Design the pipe that returns cold R134a vapour from a chiller's evaporator to its compressor. The datum is the mouth of the evaporator's connector, which faces the front; distances are in mm.
- Connector: bore 8, entered by 12. It is pressed on, without flame.
- Compressor stub: bore 8.1, entered by 10, brazed. Its mouth is 5 ahead and 80 below, in the same upright plane, and faces down.
- The compressor moves on soft rubber mounts; the evaporator is fixed.
- The pipe runs at about 14 °C in warm cabinet air and gets foam lagging 6 thick.
- Room for pipe and lagging: 25 inward to the compressor's shell, 21 outward to the cover, 121 ahead to the mains inlet's support, 191 down to a steel deck.
- Pressure up to 13 bar.
- 4,000 chillers a year, one pipe each.

The two ends are only 80 mm apart in height, but one of them moves. A link that short would be stiff and would strain the brazed joint and the connector. So the pipe makes a deep loop: 117 mm forward, 165 mm down, 100 mm back and 95 mm up into the stub, 477 mm along its corners. For the same movement, a leg of 165 mm held at both ends sees (80 / 165)² = 0.24 of the bending stress in one of 80 mm, and the other legs take a share as well.

The loop lies in one plane. With its lagging it is 20 mm thick and fits upright between compressor and cover. It stays about 6 mm from the inlet's support and 16 mm above the deck.

Soft copper tube of 8 x 0.8 mm fits connector and stub, and can be both pressed and brazed. At 13 bar it sees 1.3 x 6.4 / 1.6 = 5 MPa. The bends have a radius of 20 mm, 2.5 diameters.

CAD program (build123d, mm):

```python
"""Suction pipe, in the chiller's coordinates: the connector's mouth is at (-102.5, 70, 305), the front is toward -Y and up is +Z."""

from build123d import *

TUBE_D = 8
PIPE_WALL = 0.8
SUCTION = (65, 255)
COLUMN_X = 87.5
COIL_R = 15
COIL_PITCH = 20
COIL_TURNS = 13.25
COIL_Z = 40
COIL_END = 88
GLAND_X = COLUMN_X + COIL_R
GLAND_Z = COIL_Z + COIL_PITCH * COIL_TURNS
COUPLING_L = 30
SOCKET_L = 12
PIPE_END = COIL_END - COUPLING_L + 2 * SOCKET_L
SUCTION_PIPE = ([(-GLAND_X, y, z) for y, z in (  # a deep loop, so that the compressor can move on its grommets
    (PIPE_END, GLAND_Z), (-35, GLAND_Z), (-35, 140), (SUCTION[0], 140), (SUCTION[0], SUCTION[1] - 20))], TUBE_D, PIPE_WALL, 20)


def tube(path, d, wall):
    with BuildPart() as body:
        with BuildSketch(Plane(path @ 0, z_dir=path % 0)):
            Circle(d / 2)
            Circle(d / 2 - wall, mode=Mode.SUBTRACT)
        sweep(path=path)
    return body.part


def pipe(corners, d, wall, radius):
    with BuildLine() as path:
        FilletPolyline(*corners, radius=radius)
    return tube(path.wire(), d, wall)


result = pipe(*SUCTION_PIPE)
```
